Between a robot joint's motor and its electronics sits a plate that holds the stator down and carries the drive board; heights count from the stator's top face. The housing has an 83 mm bore, a rim at 1.9 mm and eight M3 threads on 89.5 mm, and the winding rises to 3 mm within 79.3 mm diameter. The board's underside lies at 12.9 mm on four M2 screws on 59 mm; an 81 mm cover seats at 14 mm with four M2 screws on 73 mm, in line with the board's, through 4.8 mm stubs that reach down to 12.9 mm and centre it inside the wall, and has two opposite skirts, 23.8 mm wide, down to 7.6 mm. On a third side a 46.2 mm wide sill sits at 10 mm on two M2 screws 9 mm apart, in a line 34.2 mm from the axis. Seen from the axis, the housing's threads start 22.5° from the middle of the sill, and the board's and cover's screws 45°. Motor leads must pass up inside. The rotor's drum, 41.6 mm across, turns there up to 11.3 mm, and two capacitors hang from the board down to 2.7 mm and reach 30.5 mm out towards the sill. The motor's torque is taken elsewhere; 1,500 a year, dry and indoors.

The plate has to press on the stator, not on the housing. Its 82.9 mm spigot reaches the stator while the flange is still 0.1 mm above the rim, so the eight ear screws clamp the laminations. The 80.4 mm spigot bore clears the winding.

It is turned from 6061 for the spigot and wall, then milled. At this volume a casting die would save little, as the spigot and threads need machining anyway.

The flange is 4 mm thick and the wall above it 1.5 mm. Four posts, tied to the wall by webs, each take a board screw and a cover screw. They start 6.4 mm up, clear of the winding. A 3.6 mm ledge carries the sill. The rest of the middle is open for the leads, the rotor and the capacitors. The opening's corners have a 2.5 mm radius for a 5 mm cutter, and the skirt gaps leave 0.1 mm of play all round.

The part in CadQuery (millimetres):

```python
"""End plate. Its origin lies on the flange's underside, 2 mm above the stator's top face. The levels (_Z) count from the housing's mounting face, 42 mm below the stator's top face."""

import math
import cadquery as cq

LEAD = 0.3  # lead-in chamfer
CLEAR = {2: 2.2, 2.5: 2.7, 3: 3.2}
BARREL_D, HOUSING_H = 86, 44
ROOT_FILLET = 1.6
BOLT_PCD = 89.5
EARS, EAR_D, EAR_ANGLE = 8, 6, 22.5
RUN_GAP = 0.5
STATOR_D = 83
STATOR_TOP_Z = 42
PLATE_T, PLATE_TOP_Z, COVER_D = 4, 56, 81
ROOM_D = 78  # inside of plate and cover
SPIGOT_D, SPIGOT_BORE, SPIGOT_TOP_Z, POST_Z = STATOR_D - 0.1, 80.4, 46.5, 48.4  # the spigot clamps the stator
POST_W, BOARD_PCD, CUTTER_R = 4.8, 59, 2.5
COVER_SCREWS = 4
COVER_PCD = 73
COVER_SCREW_ANGLE = 45
SKIRT_W, SKIRT_Z, SKIRT_ROUND, SKIRT_PLAY = 23.8, 49.6, 1.5, 0.1
SILL_W = 46.2
SILL_Z = 52
SILL_X = 31.5
SILL_SCREW_X = 34.2
SILL_SCREW_Y = 4.5
BOARD_Z = 54.9


def polar(r, angle):
    return r * math.cos(math.radians(angle)), r * math.sin(math.radians(angle))


def circle_of(pcd, count, start=0):
    return [polar(pcd / 2, start + 360 * k / count) for k in range(count)]


EAR_AT = circle_of(BOLT_PCD, EARS, EAR_ANGLE)
COVER_AT = circle_of(COVER_PCD, COVER_SCREWS, COVER_SCREW_ANGLE)
BOARD_AT = circle_of(BOARD_PCD, COVER_SCREWS, COVER_SCREW_ANGLE)
SILL_AT = [(SILL_SCREW_X, side * SILL_SCREW_Y) for side in (-1, 1)]


def from_axis(edge):
    return math.hypot(edge.Center().x, edge.Center().y)


def eared_disc():
    """A disc with round ears that are blended into it."""
    return (
        cq.Workplane("XY")
        .transformed(rotate=(0, 0, EAR_ANGLE))
        .circle(BARREL_D / 2)
        .extrude(PLATE_T)
        .polarArray((BOLT_PCD - EAR_D) / 2, 0, 360, EARS)
        .slot2D(2 * EAR_D, EAR_D)
        .extrude(PLATE_T)
        .edges("|Z")
        .filter(lambda e: from_axis(e) < BARREL_D / 2 + 0.1)
        .fillet(ROOT_FILLET)
    )


def holes(places, d, z0, z1):
    return cq.Workplane("XY", origin=(0, 0, z0)).pushPoints(places).circle(d / 2).extrude(z1 - z0)


SPIGOT_H = HOUSING_H - STATOR_TOP_Z


def plate_room():
    """The opening under the board: it leaves four posts and the ledge of the port sill."""
    height = BOARD_Z - POST_Z
    base = cq.Workplane("XY", origin=(0, 0, POST_Z - HOUSING_H))
    # the wedge lets the ledge and the posts beside it meet in a single corner
    wedge = base.polyline([(0, 0), (ROOM_D / 2, -ROOM_D / 2), (ROOM_D / 2, ROOM_D / 2)]).close().extrude(height)
    ledge = base.center(SILL_X - RUN_GAP + ROOM_D / 2, 0).rect(ROOM_D, 2 * ROOM_D).extrude(height)
    posts = (
        base.polarArray((BOARD_PCD - POST_W + ROOM_D) / 2, COVER_SCREW_ANGLE, 360, COVER_SCREWS)
        .slot2D(ROOM_D, POST_W)
        .extrude(height)
    )
    return (
        base.circle(ROOM_D / 2)
        .extrude(height)
        .union(wedge)
        .cut(ledge)
        .cut(posts)
        .edges("|Z")
        .filter(lambda e: from_axis(e) > ROOM_D / 2 - 1)
        .fillet(CUTTER_R)
    )


def sill_gap(width, z0, z1):
    """A gap in the plate's wall with round lower corners."""
    return (
        cq.Workplane("XY", origin=(SILL_X - RUN_GAP - CUTTER_R / 2, 0, z0))
        .box(COVER_D / 2, width, z1 - z0, centered=(False, True, False))
        .edges("|X and <Z")
        .fillet(SKIRT_ROUND)
    )


def skirt_gaps(base, above, play=0):
    """Gaps for the cover's two skirts: round below, and blended into the seam between plate and cover."""
    width, foot, seam = SKIRT_W + 2 * play, SKIRT_Z - play - base, PLATE_TOP_Z - base
    return (
        cq.Workplane("XY", origin=(0, 0, foot))
        .box(width, 2 * COVER_D, seam - foot, centered=(True, True, False))
        .union(
            cq.Workplane("XY", origin=(0, 0, seam))
            .box(2 * COVER_D, 2 * COVER_D, above, centered=(True, True, False))
        )
        .edges("|Y")
        .filter(lambda e: abs(e.Center().x) < width)
        .fillet(SKIRT_ROUND)
        .cut(cq.Workplane("XY").box(2 * COVER_D, COVER_D / 2, COVER_D))
    )


def level(z):
    return z - HOUSING_H


spigot = cq.Workplane("XY").circle(SPIGOT_D / 2).extrude(-SPIGOT_H).faces("<Z").chamfer(LEAD)

plate = (
    eared_disc()
    .union(cq.Workplane("XY").circle(COVER_D / 2).extrude(level(PLATE_TOP_Z)))
    .union(spigot)
    .cut(holes([(0, 0)], SPIGOT_BORE, -SPIGOT_H, level(SPIGOT_TOP_Z)))  # room for the end windings
    .cut(holes([(0, 0)], ROOM_D, 0, level(POST_Z)))
    .cut(holes([(0, 0)], ROOM_D, level(BOARD_Z), level(PLATE_TOP_Z)))
    .cut(plate_room())
    .cut(skirt_gaps(HOUSING_H, 1, SKIRT_PLAY))
    .cut(sill_gap(SILL_W + 2 * SKIRT_PLAY, level(SILL_Z), level(PLATE_TOP_Z)))
    .cut(holes(EAR_AT, CLEAR[3], 0, PLATE_T))
    .cut(holes(COVER_AT + BOARD_AT + SILL_AT, 2, 0, level(BOARD_Z)))  # M2
)

result = plate
```
